The second gear of a small servo turns above the motor, round a fixed support that gets in its way. This is its wheel, which carries a separate steel pinion.

Datum: the wheel's underside, z up its axis; sizes in mm.

- Driven at 4:1 by a steel pinion of 9 teeth, module 0.3, 20 degrees, profile shift +0.4, at 6.75 between centres, with teeth from z -0.4 to 1.45.
- A fixed round support, 4.4 across, rises on the wheel's own axis to z 2.35.
- The carried pinion has a toothed shank 3.53 across (3.52 to 3.545 once hardened) and 1.8 long; its free teeth must start at z 4.2.
- Up to 95 N mm passes between wheel and pinion, with no slip.
- From z 1.5 to 4.6, a neighbouring gear leaves a radius of 4.1 free round the axis. Above z 4.6, the gear that the carried pinion drives comes to within 1.47 of the axis.
- Greased, about 800 rpm. Yearly need: 50,000.

The support blocks the axis up to z 2.35, yet the pinion has to be held just above it. So the wheel takes the form of a hat: a rim of 36 teeth, 1.1 mm wide, with a hollow hub that passes over the support. The hub is 6.4 mm outside and 4.8 inside, which leaves 0.2 mm round the support and a 0.8 mm wall. It is 4.2 mm high, and its top 1.8 mm is a solid crown that grips the whole shank.

The crown's bore is 3.5 mm, a press of 0.03 on the shank, with a chamfer to start it. Hold the bore between 3.50 and 3.51: on shanks of 3.52 to 3.545 the press is then 0.01 to 0.045. At a general tolerance of 0.05 a pinion could sit loose and slip.

The teeth carry 95 / 5.4 = 18 N, about 150 MPa at the root with a form factor of 0.36. Quenched and tempered 42CrMo4 takes that without further hardening. The blank is turned, with hub, bore and rim in one holding so that they run true, and then hobbed. The small hub lies inside the tooth roots, clear of the hob.

The model, in build123d:

```python
"""Second wheel. A wheel with a hollow hub that lifts its pinion above the fixed support"""

import math
from collections import namedtuple
from build123d import *

UPPER_SEAM = 19.4
ROOF = 1.1
THIN_ROOF = 0.8
LEAD_IN = 0.3
PRESSURE_ANGLE = 20
SHIFT = 0.4
BACKLASH = 0.015
WHEEL_THINNING = 0.035  # the wheels carry most of the backlash that moulded centres need
Teeth = namedtuple("Teeth", "module count shift thinning depth", defaults=(BACKLASH, 2.25))
WHEEL_2 = Teeth(0.3, 36, -SHIFT, WHEEL_THINNING)


def tip_d(teeth):
    return teeth.module * (teeth.count + 2 + 2 * teeth.shift)


TOOTH_CHAMFER = 0.1
COLLAR_H = 0.1
FACE_GAP, END_FLOAT = 0.4, 0.15  # gears that overlap keep 0.15 between their faces at the ends of their floats
END_PLAY = END_FLOAT / 3  # one of three equal gaps that share the float
DECK_Z = UPPER_SEAM - ROOF
WELL_Z = DECK_Z + THIN_ROOF  # this and the other _Z levels count from the servo's base, not from the wheel's underside
WHEEL_1_W = 1.7
WHEEL_2_W = 1.1
OUTPUT_W = 2.7
WHEEL_1_Z = WELL_Z + COLLAR_H + END_PLAY
WHEEL_2_Z = WHEEL_1_Z + WHEEL_1_W + FACE_GAP
OUTPUT_Z = WHEEL_2_Z + WHEEL_2_W + FACE_GAP
WHEEL_3_Z = OUTPUT_Z + OUTPUT_W + FACE_GAP
HAT_D, HAT_BORE, HAT_CROWN = 6.4, 4.8, 1.8  # the wheel sits like a hat over the fixed support
HAT_H = WHEEL_3_Z - FACE_GAP - WHEEL_2_Z
BORE_2 = 3.5
RISING = (Align.CENTER, Align.CENTER, Align.MIN)


def polar(radius, angle):
    return radius * math.cos(angle), radius * math.sin(angle)


def edges_at(part, z):
    return part.edges().filter_by(lambda e: abs(e.bounding_box().min.Z - z) < 1e-3 and e.bounding_box().size.Z < 1e-3)


def rims(part, z, diameter):
    return edges_at(part, z).filter_by(GeomType.CIRCLE).filter_by(lambda e: abs(2 * e.radius - diameter) < 1e-3)


def gear_outline(teeth):
    """An involute wheel with a tooth on +x."""
    pitch_r = teeth.module * teeth.count / 2
    pressure = math.radians(PRESSURE_ANGLE)
    base_r, tip_r = pitch_r * math.cos(pressure), tip_d(teeth) / 2
    root_r = tip_r - teeth.depth * teeth.module
    thickness = teeth.module * (math.pi / 2 + 2 * teeth.shift * math.tan(pressure)) - teeth.thinning

    def half_angle(r):
        roll = math.acos(min(base_r / r, 1))
        return thickness / (2 * pitch_r) + math.tan(pressure) - pressure - math.tan(roll) + roll

    foot_r = max(base_r, root_r)
    radii = [foot_r + (tip_r - foot_r) * share for share in (0, 0.15, 0.4, 0.7, 1)]
    step = 2 * math.pi / teeth.count
    with BuildSketch(mode=Mode.PRIVATE) as outline:
        with BuildLine():
            for middle in (k * step for k in range(teeth.count)):
                for side in (-1, 1):
                    Spline([polar(r, middle + side * half_angle(r)) for r in radii])
                    if root_r < base_r:
                        Line(*(polar(r, middle + side * half_angle(base_r)) for r in (root_r, base_r)))
                ThreePointArc([polar(tip_r, middle + side * half_angle(tip_r)) for side in (-1, 0, 1)])
                ThreePointArc([polar(root_r, middle + a) for a in (half_angle(foot_r), step / 2, step - half_angle(foot_r))])
        make_face()
    return outline.sketch


with BuildPart() as wheel:
    extrude(gear_outline(WHEEL_2), WHEEL_2_W)
    Cylinder(HAT_D / 2, HAT_H, align=RISING)
    chamfer(rims(wheel, HAT_H, HAT_D), LEAD_IN)
    Cylinder(HAT_BORE / 2, HAT_H - HAT_CROWN, align=RISING, mode=Mode.SUBTRACT)
    with Locations((0, 0, HAT_H)):
        CounterSinkHole(BORE_2 / 2, BORE_2 / 2 + TOOTH_CHAMFER, counter_sink_angle=90)

result = wheel.part
```
